Needed: 200,000 a year, four per drone. The part joins two folding propeller blades to a motor. Heights are in mm above the motor's flat cap, which is 20.6 across.
- Motor shaft: 2 mm, standing up 7.8.
- Cap threads: M2 at 6.3 either side of the axis for this part; M2 at 8.5 either side, square to those, for the blade pivots.
- Blade pivots: 3 mm shoulders, 6.9 long, seated on the cap.
- Blade roots: 8.4 across, 3.0 thick, needing 0.2 end play. The blades fold side by side, 88° from straight out; with the leading edge first they can swing on to 130°.
- An upper tie plate has its underside at 6.0 and needs support at the centre.
- At 7,600 rpm each blade pulls outward with 85 N, shared about equally with the tie plate. Thrust is 2.8 N, torque 37 mN m.
- Outdoors, dry, 0 to 40 °C.

The blades' pull governs. About 43 N reaches each pivot hole here, and over a 3 mm shoulder and 2.8 mm of depth that is 43/(3 x 2.8) = 5 MPa. Glass-filled PA6 carries it easily and stays stiff at this thickness.

The height follows from the stack: 6.0 less a 3.0 root and 0.2 of play leaves 2.8 mm. The body is a 19.5 mm disc crossed by a bar 25.9 mm long, so that plastic surrounds both pivot holes. A 6.4 mm post rises to 6.0 and carries the tie plate; it clears the blade roots by 1.1 mm.

The pivot holes are 3.1 mm, so the shoulders pass through and clamp on metal rather than plastic. The two fixing screws sink 1.7 mm, which keeps their heads out of the folding blades' way and leaves 1.1 mm beneath them. The piece is moulded, parted at the face that lies on the motor.

CAD program (CadQuery, mm):

```python
"""Hub. z = 0 lies 12.3 mm below the motor's flat cap, from which the brief measures heights."""

import cadquery as cq

DRAFT = 0.7  # degrees
FIT = 0.1  # a pivot hole over its shoulder
CLEAR = 0.2  # a screw's hole over its shank
CAP_TOP = 12.3
HUB_TOP = 15.1
PLATE_Z = 18.3
SHAFT_D, PIVOT, HUB_SCREW, HUB_D = 2, 8.5, 6.3, 19.5
PLATE = (26.5, 9.4)
SHOULDER_D = 3
INSET = 0.3

PLATE_PLAN = (
    cq.Sketch()
    .rect(PLATE[0] - 2 * INSET, PLATE[1] - 2 * INSET)
    .vertices()
    .fillet(PLATE[1] / 2 - 0.5 - INSET)
)

cap = cq.Workplane("XY", origin=(0, 0, CAP_TOP))
plate = cap.placeSketch(PLATE_PLAN).extrude(HUB_TOP - CAP_TOP, taper=2)

hub = cap.circle(HUB_D / 2).extrude(HUB_TOP - CAP_TOP, taper=6).union(plate)

# Pivot and screw holes
hub = (
    hub.faces(">Z")
    .workplane(origin=(0, 0, HUB_TOP))
    .pushPoints([(PIVOT, 0), (-PIVOT, 0)])
    .hole(SHOULDER_D + FIT)
    .faces(">Z")
    .workplane(origin=(0, 0, HUB_TOP))
    .pushPoints([(0, HUB_SCREW), (0, -HUB_SCREW)])
    .cboreHole(2 + CLEAR, 4.3, 1.7)
)

# Central boss and shaft bore, with a lead-in at the cap
hub = (
    hub.faces(">Z")
    .workplane(origin=(0, 0, HUB_TOP))
    .circle(6.4 / 2)
    .extrude(PLATE_Z - HUB_TOP, taper=DRAFT)
    .faces(">Z")
    .workplane(origin=(0, 0, PLATE_Z))
    .hole(SHAFT_D + 0.05)
    .edges(cq.selectors.NearestToPointSelector((0, 0, CAP_TOP)))
    .chamfer(0.3)
)

result = hub
```
